A 127 g gimbal camera hangs ahead of a drone's nose on four silicone dampers, and this part joins them to the frame. Measured from the middle of the guard's top face with the nose toward −y, the dampers' rear necks, 6 mm thick, lie at x ±17, z 33 and 65, and bear on a plane at y −75.5. The camera's own screws sit 6.5 mm ahead of that plane, heads facing aft, at x ±19.5, z 43 and 55. Below is a frame plate, top at z 12, with screw holes at (±22, −73.5). A thin cover encloses the part; its front opening is 49 mm wide up to z 73.5, wider below z 25, and its side screws point inward at y −71.5, z 49, through pads whose inner faces lie at x ±23.8. The camera pulls up to 4 N, its leads pass through, as does a 3.6 mm lamp lead that lies on the frame plate at x −5, and it must come out forward with the cover left on. Yearly need: 40.

Because camera and part leave together through the front opening, I make the part a removable bulkhead, 47.6 mm wide and reaching to z 73. That leaves 0.7 mm a side in the opening. Behind it the cover's pads just touch the part: its rear edges are chamfered to enter between them, and the thin cover gives.

The wall is 2 mm thick, which suits the dampers' necks, and 1.5 mm flanges at both sides make it 8 mm deep and stiffen it. Two bosses at the foot take inserts for screws from below, and two blocks on the flanges take inserts for the cover's screws. Four screws out, and it slides. The foot bosses are wider than the wall, and pass where the opening widens.

Four 4 mm holes let a key reach the camera's screws through the wall. Notches at the top and bottom edges are open, so leads lift out without being unplugged at their far ends. A window in the middle saves material.

At 4 N the load is small, so sintered PA12 serves, and it forms the bosses and flanges in one piece.

The model, in CadQuery:

```python
"""Gimbal mount. The nose's bulkhead, drawn about the drone's centre. With four outer screws out, it slides forward with gimbal and dampers on it"""

import cadquery as cq

M3_INSERT, INSERT_L = 4, 4  # heat-set inserts: seat diameter, length
LEAD_IN = 0.4
CARRIER_Z, CARRIER_T = 8, 4
CARRIER_TOP = CARRIER_Z + CARRIER_T
BULKHEAD_Y, BULKHEAD_T = -73.5, 2  # carries the gimbal
MOUNT_HALF, MOUNT_TOP, MOUNT_DEPTH, MOUNT_FLANGE = 23.8, 73, 8, 1.5  # it passes the nose's opening
MOUNT_SCREW, MOUNT_BOSS = (22, -73.5), 8
SHELL_SCREW = (26.5, -71.5, 49)
GIMBAL_AT = (0, -108, 49)
BASE_SCREWS = (39, 12)
DAMPERS = (34, 32)
DAMPER_NECK = 6


def facing(origin, direction, x_dir):
    return cq.Workplane(cq.Plane(origin=origin, xDir=x_dir, normal=direction))


def insert_seats(body, workplane, points):
    """Cuts insert bores with chamfered mouths into the body, from the workplane down."""
    return (
        body.copyWorkplane(workplane)
        .pushPoints(points)
        .cskHole(M3_INSERT, M3_INSERT + 2 * LEAD_IN, 90, depth=INSERT_L + 2)
    )


def window(width, height, radius, z):
    return (
        cq.Workplane("XZ", origin=(0, front, z))
        .sketch()
        .rect(width, height)
        .vertices()
        .fillet(radius)
        .finalize()
        .extrude(-BULKHEAD_T)
    )


front = BULKHEAD_Y - BULKHEAD_T
height = MOUNT_TOP - CARRIER_TOP
pad = INSERT_L + 3

mount = cq.Workplane("XY", origin=(0, front, CARRIER_TOP)).box(
    2 * MOUNT_HALF, MOUNT_DEPTH, height, centered=(True, False, False)
)
mount = mount.cut(
    cq.Workplane("XY", origin=(0, BULKHEAD_Y, CARRIER_TOP)).box(
        2 * (MOUNT_HALF - MOUNT_FLANGE), MOUNT_DEPTH, height, centered=(True, False, False)
    )
)
mount = mount.union(
    cq.Workplane("XY", origin=(0, front, SHELL_SCREW[2]))
    .pushPoints([(s * (MOUNT_HALF - pad / 2), 0) for s in (1, -1)])
    .box(pad, MOUNT_DEPTH, 7, centered=(True, False, True))
)
mount = mount.edges("|Z").edges(">Y").edges("<X or >X").chamfer(LEAD_IN)
for s in (1, -1):
    seat = facing((s * MOUNT_HALF, *SHELL_SCREW[1:]), (s, 0, 0), (0, 1, 0))
    mount = insert_seats(mount, seat, [(0, 0)])

MOUNT_SCREWS = [(s * MOUNT_SCREW[0], 0) for s in (1, -1)]
mount = mount.union(
    cq.Workplane("XY", origin=(0, MOUNT_SCREW[1], CARRIER_TOP))
    .pushPoints(MOUNT_SCREWS)
    .circle(MOUNT_BOSS / 2)
    .extrude(MOUNT_BOSS)
)
mount = insert_seats(mount, facing((0, MOUNT_SCREW[1], CARRIER_TOP), (0, 0, -1), (1, 0, 0)), MOUNT_SCREWS)

gimbal_plane = cq.Workplane("XZ", origin=(0, front, GIMBAL_AT[2]))
mount = (
    mount.cut(gimbal_plane.rarray(*DAMPERS, 2, 2).circle(DAMPER_NECK / 2).extrude(-BULKHEAD_T))
    # a key reaches the gimbal's screws
    .cut(gimbal_plane.rarray(*BASE_SCREWS, 2, 2).circle(2).extrude(-BULKHEAD_T))
    .cut(window(20, 32, 4, GIMBAL_AT[2] - 5))
    # the ways for the gimbal's and the lamps' leads are open to the edge
    .cut(window(20, 12, 2, MOUNT_TOP))
    .cut(window(30, 18, 2, CARRIER_TOP))
)

result = mount
```
